- When a table's latch opens, this part pushes the locked pin onward.
- Datum: the pin's axis at the bench face; y forward, z up.
- It slides upward in a pawl, in a slot 3.2 mm wide, between end walls at y -21 and -7. The slot's roof is at z 34; the pawl's nose above it reaches forward to y -4.7.
- The pin's 40° end cone starts 4.1 mm from the axis at z 37.15. Forward of y -7 the part must keep above z 28 to clear the jaw.
- A Ø4 pin in the pawl, at y -11, z 25, can limit its travel: 2 mm up and 1.5 mm down from the locked position.
- Its spring, Ø7.4, stands at y -14 from z 1.5 and is 17.5 mm long when locked. A second spring, Ø9.4, surrounds it. Force: 32 to 58 N.
- Greased, 5 million strokes. 200 a year.

I make the cam a flat plate 3 mm thick, so the whole shape is one milled outline. It slides with 0.2 mm of play in the slot. The edges rub on every stroke, so it is 31CrMoV9, nitrided and ground.

The body is 13.8 mm long between end walls 14 apart. Two legs straddle both springs, with a 10 mm opening between them; its roof at z 19 is the seat of the inner spring. A slot round the Ø4 pin, 7.5 mm long, gives 3.5 mm of travel, 2 up and 1.5 down. The body's top is at z 31, so it stays 1 mm under the roof when raised.

From the body an arm reaches forward above z 29 to the pin's axis. Its toe slopes at 40°, parallel to the pin's cone, and starts from a 0.2 mm land just behind the cone's edge. As the cam rises 2 mm, the slope drives the pin on by 2 / tan 40° = 2.4 mm. The arm's two inner corners have 1.6 mm radii.

The part in FreeCAD (millimetres):

```python
"""Nudge cam."""

import math
import FreeCAD as App
import Part
from FreeCAD import Vector

ROOT_R = 1.6
GAP = 0.5  # half the room between the raised cam and the slot's roof
PIN_TIP_Z = 37
PIN_END_D, RAMP_ANGLE, PIN_CONE_D, TOE_ANGLE = 7.4, 20, 8.2, 40  # one end cone lies on the pawl's ramp, the next on the cam's toe
CARRIER_Z = 0.5
COVER_T = 3
COVER_TOP_Z = CARRIER_Z + COVER_T
SLOT_PLAY = 0.2
FACE_Y = 4.7
JAW_FROM = -7
PAWL_FROM = -21
PAWL_Z = 7.5
PAWL_NOSE_Z = 34
STOP_PIN_D = 4
STOP_PIN_Y = -11
STOP_PIN_Z = 25
CAM_T = 3
CAM_ARM_Z = 29
CAM_RISE = 2
CAM_RESERVE = 1.5
TOE_TO = 0
TOE_LAND = 0.2
PAWL_SPRING_D = 9.4
CAM_SPRING_FITTED = 17.5
SPRING_PLAY, SPRING_SEAT_DEPTH = 0.6, 2
SPRING_Z = COVER_TOP_Z - SPRING_SEAT_DEPTH
PAWL_Y = (PAWL_FROM + JAW_FROM) / 2


def tan(angle):
    return math.tan(math.radians(angle))


PIN_CONE_Z = PIN_TIP_Z + (PIN_CONE_D - PIN_END_D) / 2 * tan(RAMP_ANGLE)  # where a pin's two end cones meet


def make_cam():
    """The nudge cam, with its toe on the locked pin's end cone."""
    back, front, heel = PAWL_FROM + SLOT_PLAY / 2, JAW_FROM - SLOT_PLAY / 2, SLOT_PLAY - FACE_Y
    top_z, seat_z = PAWL_NOSE_Z - CAM_RISE - 2 * GAP, SPRING_Z + CAM_SPRING_FITTED
    toe_z, crest_z = (PIN_CONE_Z - (PIN_CONE_D / 2 + y) * tan(TOE_ANGLE) for y in (TOE_TO, heel + TOE_LAND))
    roots = [(front, CAM_ARM_Z), (heel, top_z)]
    side_x = -CAM_T / 2
    across = Vector(CAM_T, 0, 0)

    corners = [(back, PAWL_Z), (front, PAWL_Z), roots[0], (TOE_TO, CAM_ARM_Z), (TOE_TO, toe_z), (heel + TOE_LAND, crest_z), (heel, crest_z), roots[1], (back, top_z)]
    points = [Vector(side_x, y, z) for y, z in corners]
    body = Part.Face(Part.makePolygon(points + points[:1])).extrude(across)
    root_edges = [e for e in body.Edges if any(e.CenterOfMass.distanceToPoint(Vector(0, y, z)) < 0.001 for y, z in roots)]
    body = body.makeFillet(ROOT_R, root_edges)

    # Its legs straddle both springs; the pawl's stop pin limits its travel
    spring_w = PAWL_SPRING_D + SPRING_PLAY
    springs = Part.makeBox(CAM_T, spring_w, 2 * seat_z, Vector(side_x, PAWL_Y - spring_w / 2, -seat_z))
    springs = springs.makeFillet(ROOT_R, [e for e in springs.Edges if e.BoundBox.XLength > CAM_T / 2])

    slot_z = STOP_PIN_Z + (CAM_RESERVE - CAM_RISE) / 2
    slot_r = STOP_PIN_D / 2 + SLOT_PLAY
    reach = (STOP_PIN_D + CAM_RISE + CAM_RESERVE) / 2
    straight = reach - slot_r
    upper_front = Vector(side_x, STOP_PIN_Y + slot_r, slot_z + straight)
    upper_back = Vector(side_x, STOP_PIN_Y - slot_r, slot_z + straight)
    lower_back = Vector(side_x, STOP_PIN_Y - slot_r, slot_z - straight)
    lower_front = Vector(side_x, STOP_PIN_Y + slot_r, slot_z - straight)
    slot = Part.Wire([
        Part.Arc(upper_front, Vector(side_x, STOP_PIN_Y, slot_z + reach), upper_back).toShape(),
        Part.LineSegment(upper_back, lower_back).toShape(),
        Part.Arc(lower_back, Vector(side_x, STOP_PIN_Y, slot_z - reach), lower_front).toShape(),
        Part.LineSegment(lower_front, upper_front).toShape(),
    ])
    return body.cut(springs).cut(Part.Face(slot).extrude(across))


# Slides in the pawl and presses the locked pin against the jaw; once the jaw is down it rises and pushes the pin on
cam = make_cam()

result = cam
Part.show(result)
```
